This part holds the fixed end of a clean-room slide's ball screw on an aluminium base; 400 are needed a year. Heights count from the base's seat, widths from its centre plane, lengths from the motor plate's face. The screw's axis is 29 mm high. Its bearing pair, 28 mm across and 16 mm wide, starts at 1 mm, behind a clamp plate whose spigot enters 1 mm, with four M4 on the diagonals of a 36 mm circle; a 22 x 3 mm seal follows. The motor plate takes M5 at ±29 mm, 19 and 39 mm high. Two rubber bumpers, 12 x 16 mm, stand at ±23.5 mm, 29 mm high, tips at 27 mm. From below come M5 at ±23 mm and 4 mm dowels at ±32 mm, all at 10 mm. Base ridges 1.5 mm high lie 15 to 18 mm out. Room is 77 mm wide and 48 mm high. Thrust peaks at 1,020 N; a crash puts about 3.5 kN on the bumpers.

The bearing stack sets the thickness: 1 mm of spigot and 16 mm of bearings make a 17 mm deep, 28 mm bore, and the last 3 mm hold the seal in a 22 mm bore. The step between the two takes the thrust one way, the clamp plate the other. I mill the block from 6061 plate and cut bearing bore, seal bore and underside in one set-up, so that the screw's height depends on one clamping.

The underside is relieved 2 mm over the middle 36.6 mm, which clears the ridges and leaves two feet. Bumper pockets are 9 mm deep. Only their last 3 mm, at 12.2 mm, hold the glued rubber; the rest opens to 15 mm so that it can swell.

At peak thrust each lower screw sees 1,020 × 29 / 10 / 2 = 1.5 kN. A crash raises that to 5.1 kN, the figure to test.

The model, in CadQuery:

```python
"""Drive block. Heights count from the base's underside, 9 mm below its seat; the block's x starts at the motor plate's face.

DRIVE_X, HOME_X and DRIVE_STOP_X count from the slide's drive end, 62 mm before that face.
"""

import math
import cadquery as cq

PITCH = {3: 0.5, 4: 0.7, 5: 0.8, 6: 1}  # ISO metric coarse
DRILL_POINT = 140
LEAD_IN = 0.5
TIGHT_D = 3.98  # undersize reamer: a 4 m6 pin is pressed in
NEAR_OVERRUN = 12
HOME_X = 133
SCREW_H = 38
SEAT_H = 9
RAIL_W = 12
RAIL_Y = 24
SHOULDER_Y = RAIL_Y - RAIL_W / 2
GAP = 0.3
DRIVE_X = 62
DRIVE_T = 20
BLOCK_Y, BLOCK_H, BLOCK_CORNER, RELIEF_H = 37, 56, 2, 11
BLOCK_SCREW_Y = 23
BLOCK_TAP = 12
BLOCK_DOWEL_Y = 32
DOWEL_DEPTH = 8
FIXED_BEARING = (12, 17.1, 17.7, 28)
BEARING_W = 8
SEAL_D = 22
SPIGOT_IN = 1
PRESSURE_PCD = 36
PRESSURE_TAP = 8
FIXED_DEPTH = SPIGOT_IN + 2 * BEARING_W
BUMPER_L = 16
BUMPER_SEAT_D = 12.2
BUMPER_SEAT_L, BULGE_D = 3, 15  # only the root is held, so that the rest can swell
DRIVE_BUMPERS = [(s * 23.5, SCREW_H) for s in (-1, 1)]
NOSE_X = 32
DRIVE_STOP_X = HOME_X - NEAR_OVERRUN - NOSE_X
DRIVE_BUMPER_DEPTH = BUMPER_L - (DRIVE_STOP_X - DRIVE_X - DRIVE_T)
PLATE_SCREWS = [(s * 29, h) for s in (-1, 1) for h in (28, 48)]


def both_sides(half):
    """A closed outline from its half on the +u side."""
    return half + [(-u, v) for u, v in reversed(half)]


def diagonal(circle, u=0, v=0):
    """Four holes on the diagonals of a bolt circle."""
    step = circle / 2 * math.cos(math.radians(45))
    return [(u + a * step, v + b * step) for a, b in ((1, 1), (-1, 1), (-1, -1), (1, -1))]


PRESSURE_HOLES = diagonal(PRESSURE_PCD, v=SCREW_H)
BLOCK_OUTLINE = both_sides([(BLOCK_Y, SEAT_H), (BLOCK_Y, BLOCK_H - BLOCK_CORNER), (BLOCK_Y - BLOCK_CORNER, BLOCK_H)])
RELIEF_Y = SHOULDER_Y + GAP

DOWN = cq.Workplane(cq.Plane((DRIVE_T / 2, 0, SEAT_H), (1, 0, 0), (0, 0, -1)))
TO_FAR = cq.Workplane("YZ", origin=(DRIVE_T, 0, 0))
TO_DRIVE = cq.Workplane(cq.Plane((0, 0, 0), (0, -1, 0), (-1, 0, 0)))


def point_length(d):
    return d / 2 / math.tan(math.radians(DRILL_POINT / 2))


def blind(d, depth, mouth):
    """A drilled hole's solid, hanging from the origin; the mouth lists its (radius, z) corners above the drill's wall."""
    profile = [(0, 0), *mouth, (d / 2, -depth), (0, -depth - point_length(d))]
    return cq.Workplane("XZ").polyline(profile).close().revolve(360, (0, 0), (0, 1)).val()


def core_depth(size, depth):
    return depth + 2 * PITCH[size]


def tapped(size, depth):
    core = size - PITCH[size]
    return blind(core, core_depth(size, depth), [(size / 2, 0), (size / 2, -depth), (core / 2, -depth)])


block_tap = tapped(5, BLOCK_TAP)
pressure_tap = tapped(4, PRESSURE_TAP)
dowel_hole = blind(TIGHT_D, DOWEL_DEPTH, [(TIGHT_D / 2 + GAP, 0), (TIGHT_D / 2, -GAP)])

# The block's body: it straddles the base's ridges, dowelled and screwed from below.
block = (
    cq.Workplane("YZ")
    .polyline(BLOCK_OUTLINE)
    .close()
    .extrude(DRIVE_T)
    .cut(cq.Workplane("XY").box(DRIVE_T, 2 * RELIEF_Y, RELIEF_H, centered=(False, True, False)))
    .copyWorkplane(DOWN)
    .pushPoints([(0, s * BLOCK_SCREW_Y) for s in (-1, 1)])
    .cutEach(lambda loc: block_tap.moved(loc), True)
    .pushPoints([(0, s * BLOCK_DOWEL_Y) for s in (-1, 1)])
    .cutEach(lambda loc: dowel_hole.moved(loc), True)
)

block = (
    block.copyWorkplane(TO_DRIVE)
    .pushPoints([(0, SCREW_H)])
    .cskHole(FIXED_BEARING[3], FIXED_BEARING[3] + 2 * LEAD_IN, 90, FIXED_DEPTH)  # H7 for the 7001 pair
    .pushPoints(PRESSURE_HOLES)
    .cutEach(lambda loc: pressure_tap.moved(loc), True)
    .pushPoints(PLATE_SCREWS)
    .hole(5)
)

block = (
    block.copyWorkplane(TO_FAR)
    .pushPoints([(0, SCREW_H)])
    .cskHole(SEAL_D, SEAL_D + 2 * LEAD_IN, 90)
    .pushPoints(DRIVE_BUMPERS)
    .hole(BUMPER_SEAT_D, DRIVE_BUMPER_DEPTH)
    .pushPoints(DRIVE_BUMPERS)
    .cskHole(BULGE_D, BULGE_D + 2 * GAP, 90, DRIVE_BUMPER_DEPTH - BUMPER_SEAT_L)
)

result = block
```
